This arm carries a welding robot's wrist and its two motors. From the elbow axis, x runs forward along the roll axis, y left, z up.
- Roll shaft: ends at x 239; six M6 at radius 36, at 0 and ±33° from horizontal on both sides; 5 mm dowel at z −36; 12 mm lead sleeve at z 37.
- Seal ring on that shaft: bore 90, front at x 247; the joint must clamp it.
- Wrist: axis at x 640, 122 wide, sweeps radius 110 from 90° up to 135° down.
- Right: reducer with 60 pilot and 80 flange, seated at y −70, six M4 on 71; it alone locates the wrist sideways.
- Left: bearing 72 × 9, y 65 to 74.
- Motors: 40 square, 108 long, crosswise at x 341 and 408, z 54, belts outside. Each hangs on a plate with three M4, the first on the right side's outer face, the second on the left's.
- Side covers: over the belts, seated at y ±76, eight M4 each.
- Torch cable on the axis, 50 clear.
- Loads: 6 kg at 175 ahead of the wrist axis, 3 kg wrist, 75 N·m roll.
- Spatter; 3,000 a year.

A hollow, light part at 3,000 a year suits A356, gravity die cast round two sand cores. One core forms the fork's gap with the cable bore, the other the motor box. The motors lie above the cable, so the body arches over the axis, with about 5 mm of floor between box and gap.

The legs stand 126 apart, 2 clear of the wrist on each side, and are 13 thick. Trays in their outer faces leave 6 and save weight.

At the roll joint an 89.96 spigot centres in the seal ring. It ends 0.3 short of the shaft, so the six screws clamp the ring and not the spigot. Their seats at x 265 are cut from behind. The cable bore is 52.

The right leg has the reducer's pilot and seat. The left bearing seat is 0.3 deeper than the bearing needs, so that the ring floats and the two sides don't fight. All bearing and cover faces are milled after casting, and the outside is painted.

CAD program (CadQuery, mm):

```python
"""Forearm."""

import math
import cadquery as cq

B_X = 640  # elbow to wrist centre


def top(z, x=0, y=0):
    return cq.Plane((x, y, z), (1, 0, 0), (0, 0, 1))


def right(y, x=0, z=0):
    return cq.Plane((x, y, z), (1, 0, 0), (0, -1, 0))


def left(y, x=0, z=0):
    return cq.Plane((x, y, z), (1, 0, 0), (0, 1, 0))


def front(x, y=0, z=0):
    return cq.Plane((x, y, z), (0, 1, 0), (1, 0, 0))


def rear(x, y=0, z=0):
    return cq.Plane((x, y, z), (0, 1, 0), (-1, 0, 0))


def polar(r, angle):
    return r * math.cos(math.radians(angle)), r * math.sin(math.radians(angle))


def bolt_circle(pcd, count):
    return [polar(pcd / 2, 180 / count + k * 360 / count) for k in range(count)]


def flipped(spots):
    """The same spots, seen from the opposite face."""
    return [(u, -v) for u, v in spots]


CENTRE = [(0, 0)]
PITCH = {3: 0.5, 4: 0.7, 5: 0.8, 6: 1, 8: 1.25, 10: 1.5, 12: 1.75, 16: 1.5, 20: 1.5}  # ISO metric coarse; M16 and M20 fine, for glands and fittings
TAP_DRILL = {3: 2.5, 4: 3.3, 5: 4.2, 6: 5, 8: 6.8, 10: 8.5, 12: 10.2, 16: 14.5, 20: 18.5}
CLEAR = {3: 3.4, 4: 4.5, 5: 5.5, 6: 6.6, 8: 9, 10: 11, 16: 18}
POINT, JIG_POINT = 140, 118  # carbide and steel drills
LEAD = 0.5  # lead-in chamfers
PLAY = 0.04  # off a pilot that slips into its seat
STOCK = 3  # on cast faces that are machined
DRAFT = 1.5


def turned(profile, plane=cq.Plane.XY()):
    """Revolves the corners (diameter, height) about the plane's normal."""
    half_section = cq.Plane(plane.origin, plane.xDir, plane.yDir * -1)
    return cq.Workplane(half_section).polyline([(d / 2, z) for d, z in profile]).close().revolve(360, (0, 0, 0), (0, 1, 0))


def flat(floor, u, v, high):
    """A faced area: u and v are its limits on the floor's plane."""
    return cq.Workplane(floor).moveTo(sum(u) / 2, sum(v) / 2).rect(u[1] - u[0], v[1] - v[0]).extrude(high)


def seat(floor, d, high, fit=False, boss=0):
    """A round recess or bore, from its floor up; one that fits has a lead-in. A spigot of the diameter boss is left standing."""
    mouth = [(d, high - LEAD), (d + 2 * LEAD, high)] if fit and not boss else [(d, high)]
    return turned([(boss, 0), (d, 0), *mouth, (boss, high)], floor)


def holes(face, spots, d, depth, kind="drill", through=False, above=0):
    """kind: drill, tap, ream, or pin (reamed to its bottom in a jig); depth: of the full size; above: metal that may stand over the face."""
    if through:
        end = [(0, -depth)]
    else:
        drill = {"drill": d, "tap": TAP_DRILL.get(d), "ream": d - 0.2, "pin": d - 0.2}[kind]
        drilled = depth + {"drill": 0, "tap": 3 * PITCH.get(d, 0), "ream": 1.5, "pin": 0}[kind]
        tip = drill / 2 / math.tan(math.radians((JIG_POINT if kind == "pin" else POINT) / 2))
        steps = {"drill": [], "pin": [(drill, -depth)]}.get(kind, [(drill, -depth), (drill, -drilled)])
        end = [*steps, (0, -drilled - tip)]
    tool = turned([(0, above), (d, above), (d, -depth), *end]).val()
    return cq.Workplane(face).pushPoints(spots).eachpoint(lambda spot: tool.moved(spot), True)


def zero_hole(face):
    """One of two that stand in line across a joint at its zero, for the pins of a gauge."""
    return holes(face, CENTRE, 4, 5, "pin", above=2)


def rounded_outline(points):
    """A sketch through corners (u, v, and a radius if any)."""
    sketch = cq.Sketch().polygon([p[:2] for p in [*points, points[0]]])
    for u, v, r in (p for p in points if len(p) == 3):
        sketch = sketch.reset().vertices(cq.selectors.NearestToPointSelector((u, v, 0))).fillet(r)
    return sketch.reset()


def section(x, y0, y1, z0, z1, n, mid):
    """The outline across X at x: y0 to y1 wide at height mid, z0 to z1 high. n: 2 an ellipse, 3 full, 6 nearly square; (above, below) if they differ."""
    y, half, edges = (y0 + y1) / 2, (y1 - y0) / 2, []
    for high, power in zip((z1 - mid, z0 - mid), n):
        turns = [k * math.pi / 400 for k in range(401)]
        rise = [abs(math.sin(t)) ** (2 / power) if 0 < k < 400 else 0 for k, t in enumerate(turns)]
        fine = [cq.Vector(x, y + half * math.copysign(abs(math.cos(t)) ** (2 / power), math.cos(t)), mid + high * r) for t, r in zip(turns, rise)]
        run = [0]
        for a, b in zip(fine, fine[1:]):
            run.append(run[-1] + (b - a).Length)
        points = [fine[0]]
        for k in range(1, 12):
            s = run[-1] * k / 12
            i = sum(r <= s for r in run) - 1
            points.append(fine[i] + (fine[i + 1] - fine[i]) * ((s - run[i]) / (run[i + 1] - run[i])))
        points.append(fine[-1])
        ways = [cq.Vector(0, 0, way * high).normalized() * (run[-1] / 12) for way in (1, -1)]
        edges.append(cq.Edge.makeSpline(points, tangents=ways, parameters=list(range(13)), scale=False))
    return cq.Wire.assembleEdges(edges)


def even(rows):
    """Rows at even steps, on curves that pass through the given ones and never overshoot them: a loft through uneven sections bulges."""
    flat_rows = [(*r[:5], *(r[5] if isinstance(r[5], tuple) else (r[5], r[5])), r[6]) for r in rows]
    steps = [math.hypot(b[0] - a[0], max(abs(v - u) for u, v in zip(a[1:5], b[1:5]))) for a, b in zip(flat_rows, flat_rows[1:])]
    rates = [[(v - u) / h for u, v in zip(a, b)] for a, b, h in zip(flat_rows, flat_rows[1:], steps)]
    slopes = [rates[0], *([2 * p * q / (p + q) if p * q > 0 else 0 for p, q in zip(a, b)] for a, b in zip(rates, rates[1:])), rates[-1]]
    out, count = [], min(max(round(sum(steps) / 15), 20), 40)
    for i in range(count):
        s, k = i * sum(steps) / (count - 1), 0
        while k < len(steps) - 1 and s > steps[k]:
            s, k = s - steps[k], k + 1
        t, h = s / steps[k], steps[k]
        r = [(1 + 2 * t) * (1 - t) ** 2 * a + t * (1 - t) ** 2 * h * p + t * t * (3 - 2 * t) * b + t * t * (t - 1) * h * q for a, b, p, q in zip(flat_rows[k], flat_rows[k + 1], slopes[k], slopes[k + 1])]
        out.append((*r[:5], (r[5], r[6]), r[7]))
    return out


def body(rows):
    """A smooth solid along X through rows (x, y0, y1, z0, z1, n, mid)."""
    return cq.Workplane(obj=cq.Solid.makeLoft([section(*r) for r in even(rows)]))


def contour(points, grow, plane):
    """A smooth closed outline through clockwise points, moved outward by grow."""
    curve = cq.Edge.makeSpline([cq.Vector(*p) for p in points], periodic=True)
    spots = [curve.positionAt(k / 90) + cq.Vector(0, 0, 1).cross(curve.tangentAt(k / 90)) * grow for k in range(90)]
    outline = cq.Edge.makeSpline(spots, periodic=True, parameters=list(range(91)))
    return cq.Wire.assembleEdges([outline]).moved(cq.Location(plane))


def ridged(half, z0, z1, x0, x1, rise):
    """A slab along X whose top and bottom fall away from the parting at y = 0."""
    points = [(0, z0 - rise), (half, z0), (half, z1), (0, z1 + rise), (-half, z1), (-half, z0)]
    return cq.Workplane(front(x0)).polyline(points).close().extrude(x1 - x0)


SEAM_D = 149.5
SEAM_X = 245
R_BEARING_X, R_BEARING = 219, (90, 130, 16)  # crossed-roller bearing 9016
LEAD_SLEEVE = (12, 10)
LEG_IN = 63
LEG_OUT = 76
NOSE_R = 54
SIDE = [(296, -17), (284, -8), (281, 20), (280, 52), (287, 70), (312, 82), (356, 89), (430, 86), (520, 72), (570, 59), (598, 53),
        *[(B_X + u, v) for u, v in (polar(NOSE_R, a) for a in range(100, -126, -25))], (588, -32), (556, -23), (513, -15), (450, -2), (400, 6), (365, 3), (335, -10), (314, -17)]
COVER_SCREWS = [(298, -10), (400, 12), (505, -7.5), *[(B_X + u, v) for u, v in (polar(49.5, a) for a in (-105, 30))], (500, 69.5), (375, 83), (287, 48)]
ARM_BORE, BULKHEAD_X, SPIGOT_D, FOREARM_FACE = 52, 265, R_BEARING[0] - PLAY, SEAM_X + 2
ROLL_SCREWS = [polar(36, side + a) for side in (0, 180) for a in (-33, 0, 33)]  # alike above and below the axis, and under the motor box's floor
LEAD_HOLE, ROLL_PIN = [(0, 37)], [(0, -36)]
B_MOTOR_X, T_MOTOR_X, WRIST_MOTOR_Z, WINDOW = 341, 408, 54, 46
PLATE_SCREWS = [(-31, 13), (-31, -13), (30, -6)]
B_SEAT_Y, B_PILOT, B_FLANGE, B_PCD, B_SCREWS = -70, 60, 80, 71, 6  # the B reducer
PIVOT_BEARING, PIVOT_Y = (55, 72, 9), 65  # 6811
PIVOT_FLOOR = PIVOT_Y - 0.3  # its outer ring floats in an H7 seat, clear of this floor: the B reducer alone holds the wrist sideways
COLLAR_ROWS = [(SEAM_X - 3, -75, 75, -75, 75, 2, 0), (262, -75, 75, -74, 75, 2.1, 0), (285, -73, 73, -54, 76, (3, 2.4), 0), (315, -71, 71, -24, 78, (4, 3), 0), (345, -68, 68, -6, 78, (4, 3), 0)]
FORK_GAP = [(BULKHEAD_X + 2, -100), (720, -100), (720, 110), (448, 110), (448, 27, 8), (BULKHEAD_X + 2, 27)]
FORK_PLAN = [(BULKHEAD_X + 2, -47, 3), (310, -47, 40), (365, -LEG_IN, 40), (730, -LEG_IN), (730, LEG_IN), (365, LEG_IN, 40), (310, 47, 40), (BULKHEAD_X + 2, 47, 3)]
MOTOR_ROOM = [(272, 32, 4), (440, 32, 4), (440, 79, 4), (340, 81, 30), (300, 70, 10), (272, 56, 4)]
LEG_TRAY = [(456, 10, 8), (578, -16, 8), (578, 44, 8), (456, 70, 8)]
ROLL_FACE = R_BEARING_X + R_BEARING[2]
ROLL_END = ROLL_FACE + 4
SPIGOT_X = ROLL_END + 0.3  # clear of the roll shaft: the screws clamp the bearing through the seal ring
FOREARM_CUTS = [
    # end of the spigot
    flat(rear(SPIGOT_X), (-60, 60), (-60, 60), 6),
    # spigot for the seal ring
    seat(rear(FOREARM_FACE), 170, FOREARM_FACE - SPIGOT_X, True, boss=SPIGOT_D),
    # torch cable bore
    seat(rear(BULKHEAD_X + 3), ARM_BORE, BULKHEAD_X + 3 - SPIGOT_X),
    # roll screws, lead sleeve and dowel
    holes(rear(SPIGOT_X), flipped(ROLL_SCREWS), CLEAR[6], BULKHEAD_X + 2 - SPIGOT_X, through=True),
    holes(rear(SPIGOT_X), flipped(LEAD_HOLE), LEAD_SLEEVE[0] + 0.3, 37),
    holes(rear(SPIGOT_X), flipped(ROLL_PIN), 5, 7, "ream"),
    # right cover face
    flat(right(-LEG_OUT), (270, 700), (-62, 96), STOCK + 1),
    # B seat, pilot and reducer screws
    seat(right(B_SEAT_Y, B_X), B_FLANGE + 1, LEG_OUT + B_SEAT_Y),
    seat(right(-LEG_IN + 1, B_X), B_PILOT, -B_SEAT_Y - LEG_IN + 1, True),
    holes(right(B_SEAT_Y, B_X), bolt_circle(B_PCD, B_SCREWS), 4, -B_SEAT_Y - LEG_IN, "tap", True),
    # right cover screws, B plate screws
    holes(right(-LEG_OUT), COVER_SCREWS, 4, 8.5, "tap"),
    holes(right(-LEG_OUT, B_MOTOR_X, WRIST_MOTOR_Z), PLATE_SCREWS, 4, 10, "tap", True),
    # left cover face
    flat(left(LEG_OUT), (270, 700), (-96, 62), STOCK + 1),
    # pivot bearing seat and bore
    seat(left(PIVOT_FLOOR, B_X), PIVOT_BEARING[1], LEG_OUT - PIVOT_FLOOR, True),
    seat(left(LEG_IN - 1, B_X), PIVOT_BEARING[1] - 5, PIVOT_FLOOR - LEG_IN + 1),
    # left cover screws, T plate screws
    holes(left(LEG_OUT), flipped(COVER_SCREWS), 4, 8.5, "tap"),
    holes(left(LEG_OUT, T_MOTOR_X, WRIST_MOTOR_Z), flipped(PLATE_SCREWS), 4, 10, "tap", True),
]
BULKHEAD_FACE = seat(front(BULKHEAD_X), 86, 4)  # face for the roll screws, cut from behind
FOREARM_HOLES = [zero_hole(top(SEAM_D / 2, FOREARM_FACE + 8)), zero_hole(top(NOSE_R, B_X, -(LEG_IN + LEG_OUT) / 2))]


def forearm_outside():
    sides = [contour(SIDE, grow, right(y)) for y, grow in ((-LEG_OUT - STOCK, 0), (0, 2.5), (LEG_OUT + STOCK, 0))]
    seam = (
        cq.Workplane(top(-90))
        .polyline([(SEAM_X - 9, -90), (SEAM_X - 0.5, -90), (SEAM_X - 2.9, 0), (SEAM_X - 0.5, 90), (SEAM_X - 9, 90)])
        .close()
        .extrude(180)
    )  # draft
    spigot = turned([(0, SPIGOT_X - 5), (SPIGOT_D + 6, SPIGOT_X - 2), (SPIGOT_D + 6, SEAM_X), (0, SEAM_X)], front(0))
    return cq.Workplane(obj=cq.Solid.makeLoft(sides, True)).union(body(COLLAR_ROWS)).cut(seam).union(spigot)


def forearm_rooms():
    """The gap of the fork with the torch cable's bore, and the motor box with its windows."""
    gap = (
        cq.Workplane(right(LEG_IN + 5)).placeSketch(rounded_outline(FORK_GAP)).extrude(2 * (LEG_IN + 5))
        .intersect(cq.Workplane(top(-120)).placeSketch(rounded_outline(FORK_PLAN)).extrude(240))
        .intersect(ridged(LEG_IN + 5, -92, 102, 250, 740, 3))
        .union(turned([(0, 208), (ARM_BORE - 6, 210), (ARM_BORE - 6, 272), (0, 272)], front(0)))
    )
    plan = [(268, -32), (330, -90), (450, -90), (450, 90), (330, 90), (268, 32)]
    motors = (
        cq.Workplane(right(LEG_OUT - 10)).placeSketch(rounded_outline(MOTOR_ROOM)).extrude(2 * (LEG_OUT - 10))
        .intersect(cq.Workplane("XY").polyline(plan).close().extrude(100))
    )
    window = cq.Sketch().rect(WINDOW, WINDOW).vertices().fillet(5).reset()
    for x in (B_MOTOR_X, T_MOTOR_X):
        for side in (right(-LEG_OUT + 12, x, WRIST_MOTOR_Z), left(LEG_OUT - 12, x, WRIST_MOTOR_Z)):
            motors = motors.union(cq.Workplane(side).placeSketch(window).extrude(34, taper=DRAFT))
    return gap, motors


def leg_trays():
    floor, mouth = [
        rounded_outline([(x + (1 if x > 500 else -1) * g, z + (1 if z > 30 else -1) * g, r) for x, z, r in LEG_TRAY])
        for g in (0, 1)
    ]
    high = LEG_OUT + 5 - (LEG_IN + 6)
    return [
        cq.Workplane(right(side * (LEG_IN + 6)))
        .placeSketch(floor, mouth.moved(cq.Location(cq.Vector(0, 0, -side * high))))
        .loft()
        for side in (1, -1)
    ]


forearm = forearm_outside()
for room in (*forearm_rooms(), *leg_trays()):
    forearm = forearm.cut(room)
for cut in (*FOREARM_CUTS, BULKHEAD_FACE, *FOREARM_HOLES):
    forearm = forearm.cut(cut)

result = forearm
```
